Under the filling stations of a tea kiosk lies a shelf with no rim or drain of its own. Give it a tray that catches everything and lifts out for washing.

Measure out from the back wall, and along from the tap's centre. The shelf is 223 mm wide, wall to open edge. Taps pour 96 mm out, over 37 mm to each side. The whisk is rinsed 108 mm out and 140 mm along, its spray running on along the tray. Ice falls about 112 mm out, 258 mm along. A 22 mm hole in the shelf lies 113 mm out, 380 mm along; a push-in drain fitting of 20 mm with a 1 mm lip goes through it.

A dropped cup spills 0.5 l, sometimes at 95 °C. 100 a year.

Everything that drips lies in one line, so one long shallow tray covers it: 190 × 490 mm at the base and 18 mm high. It leaves about 15 mm of shelf at the wall and at the open edge. Its volume is roughly 186 × 486 × 16 mm, or 1.4 l, nearly three dropped cups.

PP stands hot splashes, syrup and washing. I vacuum form it: the tool is cheap enough for 100 a year, and the piece has no seams. A hollow tool makes the underside the true face, which lies flat on the shelf. The process asks for 5° of draft, 20 mm corners and a 6 mm radius round the base. The base radius also makes it easy to wipe. The wall ends up about 2 mm.

The 20 mm drain hole is cut after forming, near the far end, where the rinse spray runs.

The floor is level and the fitting has a 1 mm lip, so up to 90 ml can stand. Staff must wipe it out.

The model, in OpenSCAD:

```openscad
// Drip tray. The origin is the middle of its underside, 113 mm out from the back wall and 165 mm along from the tap's centre; x points out, y along.

$fn = 96;

TRAY_L = 190;
TRAY_W = 490;
TRAY_H = 18;
TRAY_R = 20;
TRAY_EDGE = 6;
TRAY_DRAFT = 5;
TRAY_WALL = 2;
TRAY_DRAIN = [0, 215];
DRAIN_D = 20;

eps = 0.01;

// Half section of a round corner, from its axis out to the drafted wall.
module corner_profile(inset, top) {
    radius = TRAY_R - inset;
    edge = TRAY_EDGE - inset;
    middle = [radius - edge * tan(45 - TRAY_DRAFT / 2), inset + edge];
    steps = 24;

    polygon(concat(
        [[0, inset]],
        [for (i = [0:steps])
            let (a = -90 + (90 - TRAY_DRAFT) * i / steps)
            middle + edge * [cos(a), sin(a)]],
        [[radius + (top - inset) * tan(TRAY_DRAFT), top], [0, top]]
    ));
}

// The drip tray as a solid, with its draft and round corners.
module tray_form(inset, top = TRAY_H) {
    hull()
        for (x = [-1, 1], y = [-1, 1])
            translate([x * (TRAY_L / 2 - TRAY_R), y * (TRAY_W / 2 - TRAY_R), 0])
                rotate_extrude()
                    corner_profile(inset, top);
}

module drip_tray() {
    difference() {
        tray_form(0);
        tray_form(TRAY_WALL, TRAY_H + eps);
        translate([TRAY_DRAIN[0], TRAY_DRAIN[1], -eps])
            cylinder(d = DRAIN_D, h = TRAY_WALL + 2 * eps);
    }
}

drip_tray();
```
